- Job: keeps a robot arm's cable bundle off the fast hollow shaft that it rises through at the waist.
- Datum: the underside of the shoulder, z = 0, on the waist axis. The part hangs down from there and turns with the shoulder.
- Shoulder above: flat, with a 28 mm hole.
- Turntable below it: a pocket 38.4 mm across and 3 mm deep, then a 26 mm bore down to z = −22.
- Reducer and its hollow shaft: 29 mm bore from z = −22 to −77.5.
- Pulley on the shaft: 27 mm bore down to z = −91; its screw heads end at z = −94. Shaft and pulley run at up to 1,500 rpm.
- Bundle: 14.2 mm thick, twisting ±175° inside the part.
- Indoors, 5 to 50 °C, no lubrication.
- 200 a year.

The cables rub here at every turn of the waist, and nothing may touch the spinning pulley. Acetal slides dry and is kind to cable jackets, and a plain round part comes off the lathe from bar.

The pulley's 27 mm bore is the tightest place. An outside of 25.9 mm leaves 0.55 mm a side there and slips into the turntable's 26 mm bore, which steadies it over 19 mm. A 23 mm bore leaves a wall of 1.45 mm and 4.4 mm of air round the bundle.

At 95 mm long the sleeve ends 1 mm below the pulley's screw heads, so the cables leave it clear of them.

The collar is 37.9 mm across and 3 mm thick. It fills the pocket's depth and is trapped under the shoulder, whose hole is only 28 mm, so it needs no screws. The bore has a 0.5 mm chamfer at the top, where the cables bend away. Its lower edge has one too, because the twisting cables can rub on it and a sharp edge would wear their jackets; with the 0.3 mm one outside, that leaves 0.65 mm of flat end face.

The model, in CadQuery:

```python
"""J1 cable sleeve."""

import cadquery as cq

LEAD_IN = 0.5
SLEEVES = {1: (26, 23, 38, 3, 95), 4: (13, 11, 22, 2, 62)}  # outside, bore, collar diameter and thickness, length
SLEEVE_PLAY = 0.05  # a side; the collar is nipped, which keeps the sleeve off the running shaft


def sleeve(n):
    outside, bore, collar_d, collar, length = SLEEVES[n]
    r = outside / 2 - SLEEVE_PLAY
    collar_r = collar_d / 2 - SLEEVE_PLAY
    return (
        cq.Workplane("XZ")
        .polyline([
            (bore / 2, -length + LEAD_IN),
            (bore / 2 + LEAD_IN, -length),
            (r - 0.3, -length),
            (r, -length + 0.3),
            (r, -collar),
            (collar_r, -collar),
            (collar_r, 0),
            (bore / 2 + LEAD_IN, 0),
            (bore / 2, -LEAD_IN),
        ])
        .close()
        .revolve(360, (0, 0, 0), (0, 1, 0))
    )


result = sleeve(1)
```
